Each driven joint turns on a hollow shaft in two ball bearings. A cap at each end, drawn together by one M6 countersunk screw through the shaft, clamps the bearings' inner rings and all that sits between them. This note is for the cap under the screw's head; the other cap has the thread.

Take the bearing's outer face as datum. The inner ring has a 30 mm bore and is about 35 mm outside. The shaft ends 0.5 mm below that face and has a 26 mm bore. A rail may slide past 2.5 mm above the face, so cap and screw must stay under it. The opening in the side plate is 43 mm.

The gears push along the shaft with 980 N at peak. The cap also shows the fitter where the joint's centre is. 240 a year.

A countersunk M6 head needs about 3.4 mm of depth, but only 2.5 mm is free above the bearing. So the cap gets its depth inside the shaft: a flange 1.8 mm thick, and below it a spigot 4 mm long that surrounds the head. The head lies flush, and the rail passes with 0.7 mm to spare.

The flange is 34 mm across. It covers most of the inner ring's face and stays clear of the outer ring. Since the shaft ends 0.5 mm lower, the cap presses on the ring and never on the shaft, and the screw's whole force clamps the bearing.

The spigot is 25.9 mm in the 26 mm bore, which centres the cap, so that its screw marks the joint's axis. All this is round work for a lathe, in 6061, anodised. The rim has a 0.5 mm chamfer.

The part in CadQuery (millimetres):

```python
"""Outer cap."""

import cadquery as cq

SHAFT_BORE = 26
CAP_D = 34
CAP_T = 1.8
CAP_SPIGOTS = (4, 12)
CLEARANCE = {3: 3.4, 4: 4.5, 5: 5.5, 6: 6.6, 8: 9}
LEAD_IN = 0.5


def countersunk(work, d, deep):
    """A hole for an ISO 10642 screw."""
    return work.cskHole(CLEARANCE[d], 2 * 1.12 * d, 90, deep)


def section(*points):
    """Half the section of a round piece, as (radius, height)."""
    return cq.Workplane("XZ").polyline(points).close()


def cap_section(spigot):
    r = SHAFT_BORE / 2 - 0.05
    return [
        (0, CAP_T),
        (CAP_D / 2 - LEAD_IN, CAP_T),
        (CAP_D / 2, CAP_T - LEAD_IN),
        (CAP_D / 2, 0),
        (r, 0),
        (r, LEAD_IN - spigot),
        (r - LEAD_IN, -spigot),
        (0, -spigot),
    ]


cap = section(*cap_section(CAP_SPIGOTS[0])).revolve(360, (0, 0, 0), (0, 1, 0))
cap = countersunk(cap.faces(">Z").workplane(origin=(0, 0, CAP_T)), 6, 8)

result = cap
```
